Cover for the terminal box on top of a servo motor, in a wet, dusty hall (IP55), where it gets knocked. Datum: the centre of the base plate's upper face; front is toward the gearbox.

- Base plate: 62 × 61.4 mm, with a 2 mm rubber gasket to be squeezed to 1.6 mm.
- Four M3 countersunk screws at ±25.3 mm lengthwise and ±26 mm across, reached from above.
- Inside: two terminal blocks with plugs, 9 mm wide, 31 mm long at most and 17 mm high, centred 22 mm to each side.
- Front: two M16 × 1.5 cable glands, 11 mm to each side, 13 mm up, on 20 mm seats.
- Rear: one M8 × 1 gland, 12 mm to one side, 16.5 mm up, on a 12 mm seat.
- Height limit: 32 mm.

Build rate: 3,000 a year.

Knocks and threaded cable entries call for metal, and the shape is a deep shell with draft, so I die-cast it in A380. Gland threads and seats are machined.

The lid is 60 mm square and reaches 28 mm above the plate, which clears the plugs. Its walls are 2.5 mm. The front wall is 5 mm before its seats are cut, which leaves the M16 glands about three threads. The rear wall has a pad inside, for the M8 thread.

The screws stay outside the sealed room. Each corner is notched, leaving a 3.2 mm lug at the bottom for the countersunk head. The notches begin 19 mm from the middle, so the inner walls stand 1 mm beyond the ends of the longer block.

Under each lug a round foot, 1.6 mm high, lands on the plate. It sets the gasket's squeeze, however hard the screws are tightened.

CAD program (CadQuery, mm):

```python
"""Terminal lid, with +X to the front.

z = 0 is the lid's rim, 1.6 above the base plate's upper face. BOX_TOP, GLAND_Z and the height in LEAD_GLAND
are measured from the motor body under the plate, 3.5 below that face.
"""

import cadquery as cq

CORE_DRAFT = 2
CLEARANCE = {3: 3.4, 4: 4.5, 5: 5.5, 6: 6.6}
PAPER = 0.5  # the paper gasket between motor body and base plate
RUBBER_FITTED = 1.6
BOX_HALF = 30
BOX_TOP = 31.5
BOX_WALL = 2.5
BOX_GLAND_WALL = 5
BASE_T = 3
BASE_TOP = PAPER + BASE_T
LID_FOOT = BASE_TOP + RUBBER_FITTED
LID_NOTCH, LID_LUG, LID_SCREW = (19, 21.9), 3.2, (25.3, 26)
LID_STOP_R = 3  # the lid is screwed down on a foot under each lug
GLAND_THREAD, GLAND_Y, GLAND_Z, GLAND_SEAT = 16, 11, 16.5, 29.2
SMALL_GLAND_THREAD = 8
LEAD_GLAND = (12, 20)
GLAND_PAD = 4  # the wall is thickened to four threads behind the small gland


def corners(x, y):
    return [(x, y), (-x, y), (-x, -y), (x, -y)]


def outline(points, radius):
    """A sketch of straight sides, with rounded corners."""
    return cq.Sketch().polygon([*points, points[0]]).vertices().fillet(radius)


def lid_outline(side, front):
    """The lid from above, with a notch for the screw at each corner; side and front move its walls in."""
    x, y, half = LID_NOTCH[0] - side, LID_NOTCH[1] - side, BOX_HALF - side
    upper = [(BOX_HALF - front, y), (x, y), (x, half), (-x, half), (-x, y), (-half, y)]
    return [*upper, *[(a, -b) for a, b in upper[::-1]]]


LID_H = BOX_TOP - LID_FOOT
LID_FRONT = [
    cq.Plane(origin=(GLAND_SEAT, y, GLAND_Z - LID_FOOT), xDir=(0, 1, 0), normal=(1, 0, 0)) for y in (-GLAND_Y, GLAND_Y)
]
LID_REAR = cq.Plane(
    origin=(-GLAND_SEAT - 0.2, LEAD_GLAND[0], LEAD_GLAND[1] - LID_FOOT), xDir=(0, 1, 0), normal=(-1, 0, 0)
)


def terminal_lid_casting():
    shell = (
        cq.Workplane("XY")
        .placeSketch(outline(lid_outline(0, 0), 2.2))
        .extrude(LID_H, taper=1.2)
        .faces(">Z")
        .edges()
        .fillet(1.4)
    )
    lugs = cq.Workplane("XY").placeSketch(outline(corners(BOX_HALF, BOX_HALF), 3.5)).extrude(LID_LUG, taper=1.2)
    core = (
        cq.Workplane("XY")
        .placeSketch(outline(lid_outline(BOX_WALL, BOX_GLAND_WALL), 1.5))
        .extrude(LID_H - BOX_WALL, taper=CORE_DRAFT)
        .faces(">Z")
        .edges()
        .fillet(0.5)
    )
    pad_x = LID_REAR.origin.x + GLAND_PAD + 0.2 - 3.4 / 2
    pad = (
        cq.Workplane("XY", origin=(pad_x, LEAD_GLAND[0] + 1, LID_H - BOX_WALL + 0.5))
        .placeSketch(cq.Sketch().rect(3.4, SMALL_GLAND_THREAD + 7).vertices().fillet(0.8))
        .extrude(LEAD_GLAND[1] - 6 - BOX_TOP + BOX_WALL - 0.5, taper=CORE_DRAFT)
    )
    feet = cq.Workplane("XY").pushPoints(corners(*LID_SCREW)).circle(LID_STOP_R).extrude(-RUBBER_FITTED, taper=3)
    return shell.union(lugs).cut(core).union(pad).union(feet)


SUNK_HEAD = 6.3  # ISO 7046, M3

lid = (
    terminal_lid_casting()
    .copyWorkplane(cq.Workplane("XY", origin=(0, 0, LID_LUG)))
    .pushPoints(corners(*LID_SCREW))
    .cskHole(CLEARANCE[3], SUNK_HEAD, 90)
)
for seat, thread, spot in (
    (LID_FRONT[0], GLAND_THREAD, 20),
    (LID_FRONT[1], GLAND_THREAD, 20),
    (LID_REAR, SMALL_GLAND_THREAD, 12),
):
    lid = lid.cut(cq.Workplane(seat).workplane(offset=1).circle(thread / 2).extrude(-BOX_GLAND_WALL - 2))
    lid = lid.cut(cq.Workplane(seat).circle(spot / 2).extrude(2))

result = lid
```
